This is one half of a sludge auger's core. It joins the driven hub in the middle to the hub at the bearing end, and carries the spiral flights.

Lengths are from the driven hub's shoulder:
- The driven hub has a 108 mm shoulder and a spigot 99.9 across and 12 long.
- The end hub is a disc 99.9 across that must sit from 119 to 139. It goes in from the outer end.
- A fixed bearing housing, 80 across, reaches in as far as 157. Its flange, 112 across, begins at 181 and must not be touched.
- The flights' inner edge is 108.2 across. They are brazed on.
- Torque is 190 Nm at relief pressure.
- Sludge should be kept from the bearing housing as far as possible.

Volume: 12 a year.

Stock tube of 108 x 5 in stainless 316 fits the flights and both hubs, and takes welding and brazing. Torque doesn't size it: 190 Nm gives about 3 MPa even where the wall is thinnest.

Drawn tube isn't round enough to centre a hub, so both ends are faced and bored to 100 on the lathe, which leaves 4 mm of wall. The first bore is 13 deep for the 12 mm spigot. The other is 53 deep and ends in a shoulder at 119, against which the end hub is pushed, so its place needs no measuring. Between them the 98 mm bore stays as drawn.

The tube is 172 long. It runs 15 over the fixed housing with 10 all round, which shields the housing from direct sludge, and stops 9 short of the flange.

CAD program (CadQuery, mm):

```python
"""Bearing tube."""

import cadquery as cq

TUBE_D, TUBE_WALL, TUBE_SEAT_D, TUBE_END, DRIVE_Y, DRIVE_BAND, DRIVE_SPIGOT = 108, 5, 100, 208, -28, 8, 12
STUB_Y = 232
STUB_FLANGE_AT = 41
STUB_FLANGE_T = 16
END_HUB_T = 20

END_HUB_Y = STUB_Y - STUB_FLANGE_AT - STUB_FLANGE_T
end = TUBE_END + DRIVE_Y - DRIVE_BAND
seat = TUBE_END - END_HUB_Y + END_HUB_T

out, raw, bore = TUBE_D / 2, TUBE_D / 2 - TUBE_WALL, TUBE_SEAT_D / 2
tube = (
    cq.Workplane("XY")
    .circle(out)
    .circle(raw)
    .extrude(end)
    .cut(cq.Workplane("XY").circle(bore).extrude(DRIVE_SPIGOT + 1))
    .cut(cq.Workplane("XY", origin=(0, 0, end - seat)).circle(bore).extrude(seat))
)
tube = tube.faces("<Z").edges(cq.selectors.RadiusNthSelector(-1)).chamfer(1)
tube = tube.faces("<Z").edges(cq.selectors.RadiusNthSelector(0)).chamfer(0.5)
tube = tube.faces(">Z").edges().chamfer(0.5)

result = tube
```
